Where the drive shaft of a welding roller stand leaves its gearbox, a screw pulls the shaft's collar toward the end of the gearbox's hollow shaft, and this part fills the 5 mm between them so that both shafts bend as one. Collar and hollow shaft are both 30 mm in diameter; the shaft between them measures 17.98 mm and runs into the collar with a 4 mm fillet, which must not be touched. The screw clamps with about 25 kN, an overhung wheel adds up to 138 N m of bending that reverses at every turn, and 1,000 are needed a year.

The hollow shaft's square mouth can't sit against a collar that has a 4 mm fillet. The ring bridges the two: flat on both faces, 5 mm long and 30 mm in diameter, like the parts it lies between.

On the collar's side its bore opens in a 4.3 mm bevel at 45°. A straight bevel is simpler to turn than a matching radius, and while the ring is centred it stays clear of the fillet, by 1.5 mm in the middle and at least 0.3 mm at the ends. The bore of 18.2 mm slips over the shaft, so the ring locates nothing and only carries pressure. Its play of 0.11 mm to each side lets it rest on the shaft, though, and there the edges of a 4 mm bevel would touch both ends of the fillet. The 4.3 mm bevel keeps these edges 0.3 mm away from it.

The bevel leaves a contact face from 26.8 to 30 mm, or 143 mm². The screw presses it with 25,000 / 143 = 175 MPa. If the ring had to pass on all the bending, its edge would see another 138,000 / 963 = 143 MPa. Cold-drawn free-cutting steel withstands the sum, and it turns quickly from bar. The sum is 318 MPa, below this steel's yield point of about 375 MPa.

The two faces must be parallel, or the clamped collar would bend the shaft. Blackening is thin enough to leave them so.

The model, in OpenSCAD:

```openscad
// Shaft ring. Between the hollow shaft and the collar; its bevel makes room for the fillet.

$fn = 96;

HOLLOW_BORE = 18;
SHAFT_COLLAR_D = 30;
SHAFT_FILLET = 4;  // where the overhung wheel bends it most
SHAFT_RING_L = 5;
SHAFT_RING_BORE = HOLLOW_BORE + 0.2;
SHAFT_RING_BEVEL = SHAFT_FILLET + 0.3;  // clears the fillet even when the ring rests on the shaft

bore = SHAFT_RING_BORE / 2;
r = SHAFT_COLLAR_D / 2;

// Radii and heights of a piece that is round about z.
rotate_extrude()
    polygon([
        [bore, 0],
        [r, 0],
        [r, SHAFT_RING_L],
        [bore + SHAFT_RING_BEVEL, SHAFT_RING_L],
        [bore, SHAFT_RING_L - SHAFT_RING_BEVEL]
    ]);
```
